The part sits on a small motor's shaft and drives the first wheel of a gear train at up to 39,000 rpm. Motor torque peaks at 21 mN m.

Measure from the motor's mounting face. A pilot stands 1 mm high round the shaft. The shaft is 1 mm in diameter, supplied 0.005 to 0.01 mm under size, and ends at 3.5 mm. A fixed pocket, 3.5 mm across and closed at 3.75 mm, surrounds the pinion. The wheel is soft stainless steel with 51 teeth, module 0.3, 20 degrees, shift -0.92; its axis is 8.6 mm away and its teeth lie from 2.35 to 3.25 mm. We need a ratio close to 7.3:1.

There is no room for a screw or a key. The pinion runs in grease between -20 and +60 °C. Quantity: 5,000 a year.

Seven teeth give 51 / 7 = 7.29:1. The tooth force is only about 21 / 1.04 = 20 N, so free-cutting brass is strong enough, and it runs well against soft stainless steel. It is turned from bar and hobbed.

The difficulty is the wall over the shaft. Without profile shift the root circle would be 1.35 mm and the wall under 0.2 mm. A shift of +0.6 brings the root to 1.71 mm and the wall to 0.36 mm. The tips are 2.93 mm across and clear the pocket.

A press fit is all that holds it. The bore is 0.98 mm, which still grips a shaft at the bottom of its tolerance. The pinion is 2.2 mm long although the wheel is only 0.9 mm thick; the extra length is grip on the shaft. I expect the joint to hold over twice the peak torque, to be tested.

CAD program (FreeCAD, mm):

```python
"""Motor pinion. Origin on the axis, in the end toward the motor, 1.3 mm from the motor's mounting face; z points away from the motor."""

import math
import FreeCAD as App
import Part
from FreeCAD import Vector


class Gear:
    def __init__(self, module, teeth, shift, tip_d, face, angle, backlash):  # the backlash comes off each tooth
        self.module = module
        self.teeth = teeth
        self.shift = shift
        self.tip_d = tip_d
        self.face = face
        self.angle = angle
        self.backlash = backlash


MOTOR_PINION = Gear(0.3, 7, 0.6, 2.93, 2.2, 20, 0.02)
PRESS = 0.02
MOTOR_SHAFT_D = 1


def polar(radius, degrees):
    return Vector(radius * math.cos(math.radians(degrees)), radius * math.sin(math.radians(degrees)), 0)


def root_d(gear):
    return gear.module * (gear.teeth - 2.5 + 2 * gear.shift)


def half_tooth(gear, radius):
    """Half the angle that a tooth fills at this radius, in degrees."""
    angle, pitch_r = math.radians(gear.angle), gear.module * gear.teeth / 2
    at = math.acos(min(pitch_r * math.cos(angle) / radius, 1))
    thickness = gear.module * (math.pi / 2 + 2 * gear.shift * math.tan(angle)) - gear.backlash
    return math.degrees(thickness / (2 * pitch_r) + math.tan(angle) - angle - math.tan(at) + at)


def spline(points):
    curve = Part.BSplineCurve()
    curve.interpolate(points)
    return curve.toShape()


def tooth_gaps(gear):
    """All gaps of a gear, with round roots; a tooth stands on +x."""
    root, out, half_pitch = root_d(gear) / 2, gear.tip_d / 2 + 0.02, 180 / gear.teeth
    radii = [root + 0.45 * gear.module + (out - root - 0.45 * gear.module) * k / 4 for k in range(5)]
    left, right = ([polar(r, half_pitch + side * (half_pitch - half_tooth(gear, r))) for r in radii] for side in (-1, 1))
    gap = Part.Face(Part.Wire([
        spline(left),
        Part.Arc(left[-1], polar(out, half_pitch), right[-1]).toShape(),
        spline(right),
        Part.Arc(left[0], polar(root, half_pitch), right[0]).toShape(),
    ]))
    return [gap.rotated(Vector(0, 0, 0), Vector(0, 0, 1), 360 / gear.teeth * i) for i in range(gear.teeth)]


part = Part.makeCylinder(MOTOR_PINION.tip_d / 2, MOTOR_PINION.face)
part = part.rotated(Vector(0, 0, 0), Vector(0, 0, 1), 180 / MOTOR_PINION.teeth)  # the seam falls in a gap
part = part.cut(Part.makeCylinder((MOTOR_SHAFT_D - PRESS) / 2, MOTOR_PINION.face))
part = part.cut([gap.extrude(Vector(0, 0, MOTOR_PINION.face)) for gap in tooth_gaps(MOTOR_PINION)])

result = part
Part.show(result)
```
